This part closes the gear train on the right side of a sewer crawler's hull and carries the outer ends of three axles. Datum: the middle axle, on the joint face.

- Hull face: 246 mm ahead to 255 behind, 51 below to 52 above; ahead of 224 it ends 13 below. Its upper front corner is cut off at 45 degrees, 13 mm each way. From 40 mm up, the flank must lean in at 30 degrees to meet the deck.
- Axles: 15 mm, at 0 and ±165. Each needs a 32 × 9 bearing at the joint and two 26 × 7 seals outside it.
- Gears: 85.5 mm across, at the axles and at ±82.5, none past the joint. The hull's pocket for them has a radius of 43.5 mm round each gear and is rounded to 12 mm in the waists. The ±82.5 ones turn on 10 mm pins that stand out 5 mm.
- Hull threads: M4 at ±41.25, ±123.75 and ±208, 34 up and down. The upper two at 41.25 and 123.75 ahead also hold a 5 mm lifting bracket outside.
- Wheels: tyres start 15 mm out; a hub lip of 39.2 mm bore runs round each seal housing, its floor 26.7 out.

Each bearing takes 550 N. Inside is grease and 0.5 bar of gas, outside up to 3 m of sewage. We build 100 a year.

The plate is 8 mm thick: with the 5 mm bracket on it, 2 mm remain to the tyres. Two seals and a bearing need far more depth, so three 38 mm bosses rise to 26 mm. That leaves 0.6 mm round them inside the hub's lip and 0.7 mm at its floor.

I mill it from one piece of 6061 and anodise it. A casting would need all the same bores and faces cut again. Each boss is bored from both sides, 32 mm for the bearing and 26 mm for the seals, and the 2.8 mm web between them is the shoulder that the seals are pressed against.

Inside, the gear recess is 5 mm deep but only 1.5 mm along its edge, because the leaning flank thins the plate there. A 2 mm O-ring follows the recess. The screws sit in the waists between the gears and beyond the end ones, outside the ring. Blind 10 mm holes take the idler pins, which also locate the cover. Ten screws are countersunk; the two under the bracket have plain holes.

CAD program (FreeCAD, mm):

```python
"""Right cover."""

import math
import FreeCAD as App
import Part
from FreeCAD import Vector

CLEAR = {2: 2.4, 2.5: 2.9, 3: 3.4, 4: 4.5, 5: 5.5, 6: 6.6}
GROOVE = {2: (1.5, 2.7, 1.5), 1.5: (1.2, 2.1, 1.1)}  # O-ring cord: land beside the room, width, depth
LEAD_IN = 0.5
EDGE_BREAK = 0.4  # on long cut edges that a hand meets
AXLE_PITCH = 165
AXLES_X, IDLERS_X = (-AXLE_PITCH, 0, AXLE_PITCH), (-AXLE_PITCH / 2, AXLE_PITCH / 2)
NOSE_X, CHIN_X, TAIL_X = -246, -224, 255
HULL_Y, COVER_T, BOSS_Y = 56, 8, 82
HULL_BOTTOM, CHIN_Z, SHOULDER_Z, HULL_TOP, SHOULDER_ANGLE = -51, -13, 40, 52, 30
GALLERY_R = 43.5
COVER_SCREWS = [(k * x, z) for k in (-1, 1) for x in (AXLE_PITCH / 4, AXLE_PITCH * 3 / 4, 208) for z in (-34, 34)]
BRACKET_SCREWS = [(x, z) for x, z in COVER_SCREWS if -AXLE_PITCH < x < 0 < z]


def out(side):
    return Vector(0, side, 0)


def outline(*points):
    """A polygon."""
    return Part.Face(Part.makePolygon([*points, points[0]]))


def discs(d, centres, a, b):
    """Round pads across y, from a to b, at centres (x, z)."""
    return Part.makeCompound([Part.makeCylinder(d / 2, b - a, Vector(x, a, z), out(1)) for x, z in centres])


def bores(shape, points, way, *steps):
    """Holes that enter at points along way; steps are (diameter, depth) down the wall."""
    tools = []
    for p in points:
        for (d1, z1), (d2, z2) in zip(steps, steps[1:]):
            if z1 == z2:
                continue
            start = Vector(*p) + way * z1
            if d1 == d2:
                tools.append(Part.makeCylinder(d1 / 2, z2 - z1, start, way))
            else:
                tools.append(Part.makeCone(d1 / 2, d2 / 2, z2 - z1, start, way))
    return shape.cut(tools)


def holes(shape, points, way, d, depth):
    return bores(shape, points, way, (d, 0), (d, depth))


def countersunk(shape, points, way, m, depth):
    head = 2.24 * m
    return bores(shape, points, way, (head, 0), (CLEAR[m], (head - CLEAR[m]) / 2), (CLEAR[m], depth))


def seats(shape, points, way, d, depth, *further):
    """Fitting bores with a lead-in."""
    return bores(shape, points, way, (d + 2 * LEAD_IN, 0), (d, LEAD_IN), (d, depth), *further)


def gallery(grow, depth):
    """The row of round rooms, with rounded necks between them, from y = 0 to depth."""
    r, neck_r = GALLERY_R + grow, 12 - grow
    half = AXLE_PITCH / 4
    reach = r + neck_r
    neck_z = math.sqrt(reach**2 - half**2)
    dx, dz = r * half / reach, r * neck_z / reach  # where a neck meets a room
    centres = sorted(AXLES_X + IDLERS_X)
    first, last = centres[0], centres[-1]

    def arc(*points):
        return Part.Arc(*[Vector(x, 0, z) for x, z in points]).toShape()

    edges = [arc((first + dx, -dz), (first - r, 0), (first + dx, dz))]
    for x in centres[:-1]:
        if x != first:
            edges.append(arc((x - dx, dz), (x, r), (x + dx, dz)))
        edges.append(arc((x + dx, dz), (x + half, neck_z - neck_r), (x + 2 * half - dx, dz)))
    edges.append(arc((last - dx, dz), (last + r, 0), (last - dx, -dz)))
    for x in reversed(centres[:-1]):
        edges.append(arc((x + 2 * half - dx, -dz), (x + half, neck_r - neck_z), (x + dx, -dz)))
        if x != first:
            edges.append(arc((x + dx, -dz), (x, -r), (x - dx, -dz)))
    return Part.Face(Part.Wire(edges)).extrude(Vector(0, depth, 0))


def hull_side():
    corners = [
        (NOSE_X, SHOULDER_Z - 1),
        (NOSE_X + 13, HULL_TOP),
        (TAIL_X, HULL_TOP),
        (TAIL_X, HULL_BOTTOM),
        (CHIN_X, HULL_BOTTOM),
        (CHIN_X, CHIN_Z),
        (NOSE_X, CHIN_Z),
    ]
    return outline(*[Vector(x, 0, z) for x, z in corners])


def shoulder_y(z):
    """Half the body's width on its sloping shoulder."""
    return HULL_Y + COVER_T - (z - SHOULDER_Z) * math.tan(math.radians(SHOULDER_ANGLE))


axles, idlers = [(x, 0) for x in AXLES_X], [(x, 0) for x in IDLERS_X]

p = hull_side().extrude(Vector(0, COVER_T, 0))
p = p.makeChamfer(EDGE_BREAK, [e for e in p.Edges if e.CenterOfMass.y > COVER_T - 0.01])
section = [
    (0, HULL_BOTTOM),
    (COVER_T, HULL_BOTTOM),
    (COVER_T, SHOULDER_Z),
    (shoulder_y(HULL_TOP) - HULL_Y, HULL_TOP),
    (0, HULL_TOP),
]
p = p.common(outline(*[Vector(-600, y, z) for y, z in section]).extrude(Vector(1200, 0, 0)))
p = p.fuse(discs(38, axles, COVER_T, BOSS_Y - HULL_Y)).removeSplitter()  # seal bosses

# stepped, to leave wall under the shoulder
for room, depth in ((gallery(0, 1.5), 1.5), (discs(2 * (GALLERY_R - 3), axles + idlers, 0, 5), 5)):
    p = p.cut(room.cut(discs(38, axles, 0, depth)).cut(discs(14.5, idlers, 0, depth)))
p = p.cut(discs(20, idlers, 0, 0.2))

# O-ring groove round the gallery
land, width, depth = GROOVE[2]
p = p.cut(gallery(land + width, depth).cut(gallery(land, depth)))

p = seats(p, [(x, 0, 0) for x in AXLES_X], out(1), 32, 9.2, (22, 9.2), (22, 12))
p = seats(p, [(x, BOSS_Y - HULL_Y, 0) for x in AXLES_X], out(-1), 26, 14)  # the pair of seals is pressed down to a shoulder
p = holes(p, [(x, 0, 0) for x in IDLERS_X], out(1), 10, 5.5)  # the idler pins are its dowels
p = countersunk(p, [(x, COVER_T, z) for x, z in COVER_SCREWS if (x, z) not in BRACKET_SCREWS], out(-1), 4, COVER_T)
p = holes(p, [(x, COVER_T, z) for x, z in BRACKET_SCREWS], out(-1), CLEAR[4], COVER_T)

result = p.removeSplitter()
Part.show(result)
```
